This cover closes the top of a motor drive in a powered prosthesis. It protects an encoder board and carries the socket for the battery lead.

Datum: the drive's flat top plate, with the screw axis as centre.
- The plate reaches 15 mm forward at the middle and narrows toward its sides. It has two M2 holes, 20.5 mm to each side. Four M2.5 button heads, 4.7 mm wide and 1.4 high, stand on it 7.5 mm fore and aft of the axis and 13.7 mm to each side.
- The encoder board, 16 fore and aft × 30 across, has its upper face at 7.3 mm; screw heads reach 9.3.
- Socket: M12 × 1 thread, 6 mm long, flange 16, with a 15 mm ring nut 2.5 thick. It faces up, and its wires need about 8 mm to turn above the screw heads.
- Four leads, up to 2.5 mm thick, must leave at the front without letting rain in.
- Room: 25 mm forward of the axis and 28 to each side.
- Wearers plug and unplug the lead daily.
- Needed: 60 a year.

Rain comes from above, so the hood has no opening on top except the socket. At the front it reaches out as an eave to 20.5 mm. With a 1.5 mm wall that leaves a 4 mm gap ahead of the plate, and the 2.5 mm leads turn down through it. The plate sticks out 5 mm beyond the side walls, and water lying there would creep under a dry joint. So the hood's foot is bedded on the plate in neutral-cure silicone, which also fills the gap round the leads.

The body is 14.5 mm high and clears the screw heads. An 18 mm neck lifts the socket's seat to 24.5 mm, so the socket's tail ends at 18.5 and the wires have 9 mm in which to turn. The neck sits 5.5 mm behind the axis, clear of the roof's front slope. Its top is 2.5 mm thick, with a 12.3 mm hole, and a 15.3 mm bore beneath admits the ring nut.

Two ears, 2 mm thick, take the M2 screws outside the walls, where a key reaches them.

PA12, printed, gives the closed shape, eave and neck in one piece without a mould, and it stands daily plugging.

The part in FreeCAD (millimetres):

```python
"""Drive hood. X points forward and Z up along the screw axis; the top of the drive's plate lies at z = 10.5."""

import math

import FreeCAD as App
import Part
from FreeCAD import Vector

CLEARANCE = {2: 2.4, 2.5: 2.9, 3: 3.4, 4: 4.5, 5: 5.5}
TRUNNION_BEARING = (15, 32, 8)  # 16002-2RS
PANEL_PLAY = 0.3
TRUNNION_FACE = 37.5
BRIDGE = [(15, 4, 20), (8, TRUNNION_FACE - TRUNNION_BEARING[2])]
BRIDGE_TOP = 8.5
CLAMP_THICK = 2
CLAMP_END = 23
CLAMP_TOP = BRIDGE_TOP + CLAMP_THICK
HOOD_SIDE, HOOD_TOP, HOOD_WALL, HOOD_SCREWS = 18, 25, 1.5, 20.5
HOOD_EAVE = (20.5, 22)  # its reach and width: the leads leave downward under it
HOOD_SLOPE = [(HOOD_EAVE[0], 13), (15, 21), (4, HOOD_TOP)]
SUPPLY_X, SUPPLY_NECK, SUPPLY_SEAT = -5.5, 18, 35
SUPPLY_THREAD = (12, 1, 6)
SUPPLY_PANEL = 2.5
SUPPLY_NUT = (15, 2.5)


def inward(before, corner, after, distance):
    """The point that lies at the distance inside both edges of a corner."""
    u = (before - corner).normalize()
    v = (after - corner).normalize()
    return corner + (u + v).normalize() * (distance / math.sin(u.getAngle(v) / 2))


def outline(corners):
    """A polygon whose corners are rounded by the radius they carry."""
    points = [Vector(x, y, CLAMP_TOP) for x, y, radius in corners]
    arcs = []
    for i, corner in enumerate(points):
        before, after = points[i - 1], points[(i + 1) % len(points)]
        radius = corners[i][2]
        centre = inward(before, corner, after, radius)
        u = (before - corner).normalize()
        v = (after - corner).normalize()
        reach = (centre - corner).dot(u)
        middle = centre + (corner - centre).normalize() * radius
        arcs.append((corner + u * reach, middle, corner + v * reach))
    edges = []
    for i, (start, middle, end) in enumerate(arcs):
        edges.append(Part.LineSegment(arcs[i - 1][2], start).toShape())
        edges.append(Part.Arc(start, middle, end).toShape())
    return Part.Face(Part.Wire(edges))


def rounded_rectangle(x0, x1, width, radius):
    y = width / 2
    return outline([(x0, -y, radius), (x1, -y, radius), (x1, y, radius), (x0, y, radius)])


def drilled(d, depth, top):
    return Part.makeCylinder(d / 2, depth, top - Vector(0, 0, depth))


def bridge_plan(end, inset=0.0):
    """The outline of the drive's top plate, drawn in by the inset and cut off at that distance to each side."""
    (x0, y0, radius), (x1, y1) = BRIDGE
    x = x0 + (x1 - x0) * (end - inset - y0) / (y1 - y0)
    quarter = [(x0 - inset, y0, radius), (x - inset, end - inset, 2)]
    half = [(cx, -cy, r) for cx, cy, r in quarter[::-1]] + quarter
    return outline(half + [(-cx, -cy, r) for cx, cy, r in half])


def hood_body(inset):
    reach, width = HOOD_EAVE
    up = Vector(0, 0, HOOD_TOP - CLAMP_TOP)
    plate = bridge_plan(HOOD_SIDE, inset).extrude(up)
    eave = rounded_rectangle(inset, reach - inset, width - 2 * inset, 2.5 - inset).extrude(up)
    body = plate.fuse(eave).removeSplitter()

    profile = [(-reach, 0), (reach, 0), *HOOD_SLOPE, (-reach, HOOD_TOP)]
    points = [Vector(x, -HOOD_SIDE, z) for x, z in profile]
    if inset:
        points = [
            inward(points[i - 1], p, points[(i + 1) % len(points)], inset)
            for i, p in enumerate(points)
        ]
    side = Part.Face(Part.makePolygon(points + [points[0]]))
    return body.common(side.extrude(Vector(0, 2 * HOOD_SIDE, 0)))


# ears for its screws
ears = rounded_rectangle(-5, 5, 2 * CLAMP_END, 2).extrude(Vector(0, 0, 2))
# the neck that carries the supply socket
neck_height = SUPPLY_SEAT - HOOD_TOP + 1
neck = Part.makeCylinder(SUPPLY_NECK / 2, neck_height, Vector(SUPPLY_X, 0, SUPPLY_SEAT - neck_height))

hood = hood_body(0).multiFuse([ears, neck]).removeSplitter()
hood = hood.cut(hood_body(HOOD_WALL))
for y in (-HOOD_SCREWS, HOOD_SCREWS):
    hood = hood.cut(drilled(CLEARANCE[2], 2, Vector(0, y, CLAMP_TOP + 2)))
hood = hood.cut(drilled(SUPPLY_THREAD[0] + PANEL_PLAY, SUPPLY_PANEL, Vector(SUPPLY_X, 0, SUPPLY_SEAT)))
hood = hood.cut(
    drilled(SUPPLY_NUT[0] + PANEL_PLAY, SUPPLY_SEAT - HOOD_TOP, Vector(SUPPLY_X, 0, SUPPLY_SEAT - SUPPLY_PANEL))
)

result = hood.removeSplitter()
Part.show(result)
```
